One connecting rod works the whole lift of a robot that carries 600 kg. It pulls a cross shaft toward a crank.

The crank's axis is the origin, with a throw of 24 mm. The shaft's centre must stand 176.0 mm from it when the lift is down and 130.3 mm when it is up. The crank should reach both without passing dead centre.

At the crank, a bought spherical bearing takes up misalignment: 35 mm outside, outer ring 12 mm wide. On the 30 mm shaft runs a flanged dry bush, 34 mm outside and 14 mm long under its flange. Both sit on the robot's middle plane.

The crank's housing has a flat face 9 mm to one side of that plane. A cross plate passes 32 mm below the rod's line. The pull reaches 14 kN. 300 a year.

The length follows from the two end positions. Reaching 176.0 needs more than 152.0 mm, and coming in to 130.3 needs less than 154.3. At 153 mm between centres the crank stops just short of dead centre at both ends.

The rod is cut by plasma from 15 mm S355, so its face stands 7.5 mm from the middle plane and clears the housing by 1.5 mm. It is 52 mm wide with round ends, 26 mm below its line where 32 are free.

The weakest section is beside the spherical bearing: 14,000 N on about 260 mm² gives 54 MPa. The bush sees 14,000/(30 × 14) = 33 MPa.

The bearing's seat is bored to 34.96 mm for a press fit and stops at a 1.5 mm lip of 32 mm bore, which puts the 12 mm ring in the middle of the plate. The other eye is a plain 34 mm bore. Both are milled and bored in one set-up, so they are parallel and at the right distance.

The part in FreeCAD (millimetres):

```python
"""Lift rod. Its origin is not the crank's axis but the centre of the spherical bearing's eye, on the face away from the crank's housing.
x runs to the shaft's eye and z toward the housing; the robot's middle plane is z = 7.5."""

import FreeCAD as App
import Part
from FreeCAD import Vector

LEAD_IN = 0.5
LINK_T = 15
KNEE_BUSH = (30, 34, 16, 42)
ROD_LENGTH, ROD_WIDTH = 153, 52
BALL_JOINT = (20, 35, 16, 12, 29)  # GE 20: bore, outside, inner width, outer width, ball
BALL_SEAT, BALL_SHOULDER = 34.96, 32


def rims(shape, *diameters):
    """The round edges of those diameters."""
    return [edge for edge in shape.Edges if isinstance(edge.Curve, Part.Circle) and any(abs(2 * edge.Curve.Radius - d) < 0.001 for d in diameters)]


def two_eyed_bar(length, width, thickness, first, second):
    """A bar with round ends and a bore in each, led in from below."""
    r = width / 2
    outline = Part.Wire([
        Part.LineSegment(Vector(0, -r, 0), Vector(length, -r, 0)).toShape(),
        Part.Arc(Vector(length, -r, 0), Vector(length + r, 0, 0), Vector(length, r, 0)).toShape(),
        Part.LineSegment(Vector(length, r, 0), Vector(0, r, 0)).toShape(),
        Part.Arc(Vector(0, r, 0), Vector(-r, 0, 0), Vector(0, -r, 0)).toShape(),
    ])
    bar = Part.Face(outline).extrude(Vector(0, 0, thickness))
    bar = bar.cut(Part.makeCylinder(first / 2, thickness + 2, Vector(0, 0, -1)))
    bar = bar.cut(Part.makeCylinder(second / 2, thickness + 2, Vector(length, 0, -1)))
    return bar.makeChamfer(LEAD_IN, [edge for edge in rims(bar, first, second) if abs(edge.CenterOfMass.z) < 0.001])


rod = two_eyed_bar(ROD_LENGTH, ROD_WIDTH, LINK_T, BALL_SEAT, KNEE_BUSH[1])
shoulder_t = (LINK_T - BALL_JOINT[3]) / 2
base = Vector(0, 0, LINK_T - shoulder_t)
shoulder = Part.makeCylinder(BALL_SEAT / 2, shoulder_t, base).cut(Part.makeCylinder(BALL_SHOULDER / 2, shoulder_t, base))
rod = rod.fuse(shoulder).removeSplitter()

result = rod
Part.show(result)
```
